Sliding front bumper that tells a robotic mower it has hit something. Datum: front axle's middle, at ground level; x sideways, y forward, z up, in mm.

- Guides: four fixed 8.6 posts at (±60, 190) and (±165, 156); each has a shoulder at z 108.2 and a 14 wide screw head at z 104.8
- Travel: 6, straight back
- Two springs, 9 in diameter, about 1 N/mm, free length 35; rear ends fixed at (±25, 203), z 98, on 12 wide seats that hang from the frame through the bumper's plate
- Two Hall switches at (±112, 173), on top of boards whose undersides are at z 117.8, each reading a 6 × 3 magnet on the bumper at full travel
- Nose shell above, from z 113, but from z 120 within x ±66; wheels from y 112.5, out to x ±243
- Cap on the bumper's middle, z 108 to 118.5, held from below by two 2.9 screws at (±48, 219.5)
- Mower: 14.4 kg, usually 0.15 m/s at contact, 0.47 m/s at worst
- Sun, frost, stones
- 20,000 a year

At worst the mower brings ½ × 14.4 × 0.47² = 1.6 J, again and again and in the cold. I choose PC-ABS for its toughness, with 3 mm walls. Sun makes the plain material brittle, so it must be a dark, UV-stabilised grade.

The bumper is a bowed channel, 487 mm wide, so it covers the tyres. Its top plate runs between the posts' shoulders and screw heads with 0.4 mm of play. Four slots, 9.8 mm wide and 14.6 mm long, give exactly 6 mm of travel, and their ends are the stops.

The springs sit on pegs behind the front wall, 29 mm long when fitted. Each then presses with about 6 N, and with 12 N at full travel, so a light touch already moves the bumper. Windows in the plate above the pegs let the mould form them without slides. Repeated knocks in the cold would start cracks at sharp corners, so the windows' corners have radii of at least 1.5 mm, half the plate's thickness.

Two posts rise 7.8 mm above the plate and hold the magnets near the switches' height. The lower edge is at z 92 in the middle and 83 at the ends.

CAD program (CadQuery, mm):

```python
"""Bumper. It slides on four bosses of the frame, and two springs hold it forward.

The origin is the brief's, but y points rearward here: the brief's y 190 is -190."""

import math
import cadquery as cq

WALL = 3.0
DRAFT = 1.0
SHUT_OFF = 3.0                                # degrees that an edge leans where the mould's halves shut on each other beside it
SMALL_CLEAR = 3.3
MAGNET, MAGNET_SEAT = (6.0, 3.0), 6.15        # the magnets of the Hall switches, and the pocket of one that is bonded
BUMPER = [(0, -240, 500), (84, -233, 200), (170, -203, 330), (237.5, -160.5, 4), (243, -152, 4), (243.5, -129, 0)]
BUMPER_TOP = 108.0
BUMPER_FOOT = (92.0, 83.0)
BUMPER_SEAM = 82.5
BUMPER_TRAVEL, BUMPER_GUIDES, BUMPER_CAP_SCREW = 6.0, [(60.0, -190.0), (165.0, -156.0)], (48.0, -219.5)
BUMPER_SPRING_X, BUMPER_SPRING_Z, BUMPER_SPRING_Y, BUMPER_MAGNET = 25.0, 98.0, (-232.0, -203.0), (112.0, -180.0, 115.8)
BUMPER_GATE = (0.0, -221.0)


def lean(height, draft=DRAFT):
    return abs(height) * math.tan(math.radians(draft))


def both(places):
    """Each place and its mirror image across the mower's middle."""
    return [(side * x, *rest) for x, *rest in places for side in (1, -1)]


def whole(half):
    """The full outline of a left half, anticlockwise."""
    return [*half, *((-x, *rest) for x, *rest in half[::-1] if x)]


def oblong(x0, x1, y0, y1, r=0):
    return [(x0, y0, r), (x1, y0, r), (x1, y1, r), (x0, y1, r)]


def outline(corners, grow=0.0, z=0.0):
    """A closed wire through anticlockwise corners (x, y, radius), grown all round."""
    points, runs = [cq.Vector(x, y, z) for x, y, _ in corners], []
    for k, p in enumerate(points):
        u, v = (p - points[k - 1]).normalized(), (points[(k + 1) % len(points)] - p).normalized()
        turn = math.atan2(u.cross(v).z, u.dot(v))
        out = (u + v).normalized().cross(cq.Vector(0, 0, 1))
        p, r = p + out * (grow / math.cos(turn / 2)), corners[k][2] and max(corners[k][2] + grow * math.copysign(1, turn), 0.5)
        back = r * abs(math.tan(turn / 2))
        runs.append((p - u * back, p - out * math.copysign(r / math.cos(turn / 2) - r, turn), p + v * back) if r else (p,))
    edges = []
    for k, run in enumerate(runs):
        following = (k + 1) % len(runs)
        start, end = run[-1], runs[following][0]
        assert (end - start).dot(points[following] - points[k]) > 0, f"the radii at {corners[k]} overlap"
        if len(run) == 3:
            edges.append(cq.Edge.makeThreePointArc(*run))
        edges.append(cq.Edge.makeLine(start, end))
    return cq.Wire.assembleEdges(edges)


def stack(corners, levels):
    """A solid through one outline at levels (z, grown by)."""
    return cq.Solid.makeLoft([outline(corners, grow, z) for z, grow in levels], True)


def prism(corners, z0, z1, draft=DRAFT):
    """An outline drawn from z0 to z1, narrowing by the draft on the way."""
    if not draft:
        return cq.Solid.extrudeLinear(outline(corners, 0, z0), [], cq.Vector(0, 0, z1 - z0))
    return stack(corners, [(z0, 0), (z1, -lean(z1 - z0, draft))])


def post(x, y, z0, z1, d, draft=DRAFT):
    """A round pin of diameter d at z0 that narrows toward z1."""
    return cq.Solid.makeCone(d / 2, d / 2 - lean(z1 - z0, draft), z1 - z0, cq.Vector(x, y, z0), cq.Vector(0, 0, 1))


def bumper_body(grow=0.0):
    shape = whole([*BUMPER[:-1], (BUMPER[-1][0], -100, 0)])
    return stack(shape, [(70, grow + 0.6), (BUMPER_TOP - 3.5 + grow * 0.4, grow), (BUMPER_TOP + grow, grow * 0.4 - 3.5)])


def under_bumper():
    """Below the bumper's lower edge, which rises toward the middle."""
    middle, end = BUMPER_FOOT
    shape = [(-300, 0, 0), (300, 0, 0), (300, end, 0), (215, end, 300), (75, middle, 300), (-75, middle, 300), (-215, end, 300), (-300, end, 0)]
    return prism(shape, 50, 300, 0).moved(cq.Location(cq.Plane.named("XZ")))


def bumper_bounds():
    """It trims the bumper's ends and the rear edge of its plate."""
    return prism(whole([(270, -260, 0), (270, BUMPER[-1][1], 0), (190, BUMPER[-1][1], 20), (150, -140, 20), (100, -172, 30)]), BUMPER_TOP + 0.5, 60, SHUT_OFF)


def spring_window(x, length, z):
    """Over a spring's peg, down to z; it leaves the spring's seat as it is below the peg's top."""
    shape, peg = oblong(x - 8, x + 8, BUMPER_SPRING_Y[0], BUMPER_SPRING_Y[0] + length, 1.5), BUMPER_SPRING_Z + 3   # rounded, as knocks in the cold would crack the plate from sharp corners
    return stack(shape, [(level, (level - peg) * lean(1, SHUT_OFF)) for level in (z, BUMPER_TOP + 1)])


plate, (front, back) = BUMPER_TOP - WALL, BUMPER_SPRING_Y
bumper = (
    cq.Workplane(obj=bumper_body())
    .cut(bumper_body(-WALL), clean=False)
    .cut(under_bumper(), clean=False)
    .intersect(bumper_bounds(), clean=False)
)
for x in (BUMPER_SEAM, -BUMPER_SEAM):
    seam = (
        cq.Workplane("XY", origin=(x, -233.6, 80))
        .polyline([(-0.7, -2), (0.7, -2), (0.45, 2.5), (-0.45, 2.5)]).close()
        .extrude(30)
    )
    bumper = bumper.cut(seam, clean=False)

# Guide slots, spring seats, magnet posts, the pad of the sprue and the holes for the cap
slots = (
    cq.Workplane("XY", origin=(0, 0, plate - 1))
    .pushPoints([(x, y - BUMPER_TRAVEL / 2) for x, y in both(BUMPER_GUIDES)])
    .rect(2 * 4.9, 2 * 4.3 + BUMPER_TRAVEL)
    .extrude(WALL + 2)
    .edges("|Z").fillet(4.2)
)
bumper = bumper.cut(slots, clean=False)

for x in (BUMPER_SPRING_X, -BUMPER_SPRING_X):
    for i in (-3.5, 0, 3.5):
        rib = prism(oblong(x + i - 1, x + i + 1, front - 5, front), plate + 1, BUMPER_FOOT[0] + 0.5, 0.6)
        bumper = bumper.union(cq.Workplane(obj=rib).intersect(bumper_body(-1), clean=False), clean=False)
    peg = (
        cq.Workplane("YZ", origin=(x, front, BUMPER_SPRING_Z))
        .polyline([(-1, -3.2), (6, -2.6), (6, 2.6), (-1, 3.2)]).close()
        .extrude(0.8, both=True)
        .edges("|X and >Y").fillet(1)
    )
    bumper = bumper.cut(spring_window(x, back + 7 - front, BUMPER_SPRING_Z), clean=False).union(peg, clean=False)

for x, y, top in both([BUMPER_MAGNET]):
    pocket = cq.Workplane("XY", origin=(x, y, top - MAGNET[1])).circle(MAGNET_SEAT / 2).extrude(MAGNET[1] + 1)
    bumper = (
        bumper.union(post(x, y, plate + 1, top, 9.6, 0.6), clean=False)
        .cut(pocket, clean=False)
        .cut(post(x, y, plate - 1, top - MAGNET[1] - 2, 5.2), clean=False)
    )

bumper = (
    bumper.union(post(*BUMPER_GATE, plate + 1, BUMPER_MAGNET[2], 11, 6), clean=False)
    .cut(post(*BUMPER_GATE, plate - 1, BUMPER_MAGNET[2] - 2.6, 5.6, 6), clean=False)
)
cap_holes = (
    cq.Workplane("XY", origin=(0, 0, plate - 1))
    .pushPoints(both([BUMPER_CAP_SCREW]))
    .circle(SMALL_CLEAR / 2)
    .extrude(WALL + 2)
)
result = bumper.cut(cap_holes, clean=False)
```
